Under a gripper's vacuum chamber, 400 x 280 mm with 15 mm corners, a cover must close the open side and feed a foam pad with 34 suction holes. From the centre, these lie on a grid of 8 by 5 at 46 x 50 mm, less the six within 64 mm. The chamber supports the cover, through 1 mm rubber gaskets, on a 16 mm rim, a 112 mm round island and two 24 mm props at (±132, 0). It has M4 threads at (±57.6, ±132), (±172.8, ±132), (±192, ±52.8) and, on an 88 mm circle, at 0°, 90°, 180° and 270°. Four M6 socket heads, 10 mm across, pass through on that circle at 45°. Vacuum is 35 kPa from an ejector of 320 L/min, and must last when half the holes are open. Yearly: 100.

Open holes must leak less than the ejector draws. Through a 1 mm orifice, air at about 240 m/s, with a discharge factor of 0.6, gives roughly 7 L/min, so seventeen open ones lose about 120 L/min. At 2 mm they would lose about 480, more than the ejector can move. Its flow at 35 kPa is still to be tested. The plate therefore has one 1 mm orifice over each pad hole.

Vacuum also pushes the plate into the chamber. The widest bay between rim, island and props is about 120 mm. As a strip on free supports, 3 mm of aluminium sees 0.75 × 0.035 × 120² / 3² = 42 MPa, well within 6061-T6.

The outline is laser cut to the chamber's own, and the holes are drilled. The sixteen M4 screws are countersunk, because the foam has to lie flat over them. Four 11 mm holes let the M6 heads through, so the whole gripper can be taken off without opening the chamber. The plate is anodised.

The part in FreeCAD (millimetres):

```python
"""Suction plate."""

import FreeCAD as App
import Part
from FreeCAD import Vector
from math import cos, hypot, radians, sin

CLEARANCE = {3: 3.4, 4: 4.5, 5: 5.5, 6: 6.6, 8: 9, 10: 11, 12: 13.5, 16: 18}
COUNTERBORE = {3: 6.5, 4: 8, 5: 10, 6: 11, 8: 15}
TOOL_ANGLES = (45, 135, 225, 315)
STEM_PCD = 88
GRIPPER_L = 400
GRIPPER_W = 280
GRIPPER_CORNER = 15
GRIPPER_RIM = 16
GRIPPER_ISLAND = 112
SUCTION_T = 3
ORIFICE_D = 1
SUCTION_GRID = (8, 5, 46, 50)  # columns, rows and their distances
GRIPPER_SCREWS = [Vector(x * (GRIPPER_L - GRIPPER_RIM) / 2 * a, y * (GRIPPER_W - GRIPPER_RIM) / 2 * b, 0)
                  for a, b in ((0.3, 1), (0.9, 1), (1, 0.4)) for x in (-1, 1) for y in (-1, 1)]


def polar(r, angle, z=0.0):
    return Vector(r * cos(radians(angle)), r * sin(radians(angle)), z)


def spaced(count, first=0.0):
    return [first + k * 360 / count for k in range(count)]


def circle_of(pcd, angles, z=0.0):
    return [polar(pcd / 2, a, z) for a in angles]


def holes(places, d, depth):
    """Holes from these places on the surface, drilled upwards."""
    return [Part.makeCylinder(d / 2, depth, p) for p in places]


def gripper_plate(thickness):
    box = Part.makeBox(GRIPPER_L, GRIPPER_W, thickness, Vector(-GRIPPER_L / 2, -GRIPPER_W / 2, 0))
    corners = [e for e in box.Edges if e.BoundBox.ZLength > thickness / 2]
    return box.makeFillet(GRIPPER_CORNER, corners)


STEM_SCREWS = circle_of(STEM_PCD, TOOL_ANGLES)  # reached through pad and plate, so that the gripper comes off whole
ISLAND_SCREWS = circle_of(STEM_PCD, spaced(4))


def suction_places():
    columns, rows, dx, dy = SUCTION_GRID
    grid = [((i - (columns - 1) / 2) * dx, (k - (rows - 1) / 2) * dy) for i in range(columns) for k in range(rows)]
    return [Vector(x, y, 0) for x, y in grid if hypot(x, y) > GRIPPER_ISLAND / 2 + 8]


SUCTION_SINK = 9

plate = gripper_plate(SUCTION_T)
plate = plate.cut(holes(suction_places(), ORIFICE_D, SUCTION_T))
plate = plate.cut(holes(STEM_SCREWS, COUNTERBORE[6], SUCTION_T))
screws = GRIPPER_SCREWS + ISLAND_SCREWS
plate = plate.cut(holes(screws, CLEARANCE[4], SUCTION_T))
# 90 degree countersinks, open at the underside
plate = plate.cut([Part.makeCone(SUCTION_SINK / 2, 0, SUCTION_SINK / 2, p) for p in screws])

result = plate
Part.show(result)
```
